- Holds the motor and gearbox of a school racer on the outer side of a 15 mm slotted rail. Pupils slide it along the rail to set a gear mesh, then tighten it.
- Datum: the gearbox axis, which lies 26.7 mm above the rail's centreline. The gearbox's front face is flush with the rail's outer face.
- Gearbox: a round nose, 23 mm across, stands 3.2 mm out of that face; three M3 threads on a 30 mm circle, one straight up. Its flat underside lies 0.2 mm above the rail's top, and rests there when the rail screws are loose.
- Rail: a slot for M3 screws along its centreline.
- On the gearbox axis a gear 46.6 mm across turns 5.6 mm outside the rail's face. An axle gear 69 mm across, 36 mm behind the axis and 43.2 mm below it, turns 7.5 mm outside. Screw heads must clear both. Six 10.2 mm windows in the axle gear, centred 21.2 mm from its axle, and M3 holes in the wheel outside it let a 2 mm key through to a rail screw behind them.
- The drive weighs 0.4 kg, centred about 50 mm inboard; take five times that for bumps.
- 3,000 a year; a dedicated press tool is not wanted.

Gearbox and rail present one common plane, so a flat plate joins them with no bend. Laser-cut sheet needs no tool at this volume.

I take 3 mm 5052-H32. With a screw head of 1.65 mm the stack is 4.65 mm high, which leaves 0.95 mm to the nearer gear. Bumps give 20 N x 50 mm = 1,000 N mm. At the rail's top edge the two legs are 17 mm wide each, with a section modulus of 2 x 17 x 3² / 6 = 51 mm³, so the stress is 20 MPa.

A 23.2 mm bore centres on the nose, and three 3.3 mm holes take the gearbox screws. The plate narrows from 60 mm at the legs to 30 mm at the top, where only one screw needs metal. The rail screws pass through slots 46 mm apart, a wide stance against tilting under the mesh force. The rear one lies 21 mm from the axle, where the axle gear's windows pass its key. The feet end 32 mm below the axis, within the rail's face. Each leg also has a spare M3 hole.

CAD program (build123d, mm):

```python
"""Motor bracket."""

from math import cos, radians, sin
from build123d import *

M3_CLEAR = 3.3
BAR = 15
PLATE_T = 3
WHEEL_R = 45
AXLE_Z = WHEEL_R
BLOCK_RISE = 9
RAIL_UNDER = AXLE_Z + BLOCK_RISE
RAIL_Z = RAIL_UNDER + BAR / 2
RAIL_TOP = RAIL_UNDER + BAR
MOTOR_Z = RAIL_TOP + 19.2
MOUNT_R = 15
PILOT_D = 23
MOUNT_ANGLES = (90, 210, 330)
BRACKET_TOP, BRACKET_TOP_W, BRACKET_W, BRACKET_KNEE, BRACKET_FOOT, BRACKET_ARCH, BRACKET_ARCH_TOP = 21.5, 30, 60, -11.5, -32, 26, -16
BRACKET_SLOT_X, BRACKET_SLOT_L, BRACKET_HOLE = 23, 4, (17, -23.5)


def polar(r, angle):
    return r * cos(radians(angle)), r * sin(radians(angle))


def bracket_outline():
    """Corners of the right half, from the top down and round the leg, each with its radius."""
    return [(BRACKET_TOP_W / 2, BRACKET_TOP, 3), (BRACKET_W / 2, BRACKET_KNEE, 3), (BRACKET_W / 2, BRACKET_FOOT, 3),
            (BRACKET_ARCH / 2, BRACKET_FOOT, 5), (BRACKET_ARCH / 2, BRACKET_ARCH_TOP, 3)]


def bracket_face():
    corners = bracket_outline() + [(-x, y, r) for x, y, r in reversed(bracket_outline())]
    with BuildSketch() as face:
        Polygon(*[(x, y) for x, y, _ in reversed(corners)], align=None)
        for x, y, r in corners:
            fillet(face.vertices().sort_by_distance((x, y, 0))[0], r)
        Circle(PILOT_D / 2 + 0.1, mode=Mode.SUBTRACT)
        with Locations(*[polar(MOUNT_R, a) for a in MOUNT_ANGLES], *[(side * BRACKET_HOLE[0], BRACKET_HOLE[1]) for side in (-1, 1)]):
            Circle(M3_CLEAR / 2, mode=Mode.SUBTRACT)
        with Locations(*[(side * BRACKET_SLOT_X, RAIL_Z - MOTOR_Z + BRACKET_SLOT_L / 2) for side in (-1, 1)]):
            SlotCenterToCenter(BRACKET_SLOT_L, M3_CLEAR, rotation=90, mode=Mode.SUBTRACT)
    return face.sketch


with BuildPart() as bracket:
    extrude(bracket_face(), PLATE_T)

result = bracket.part
```
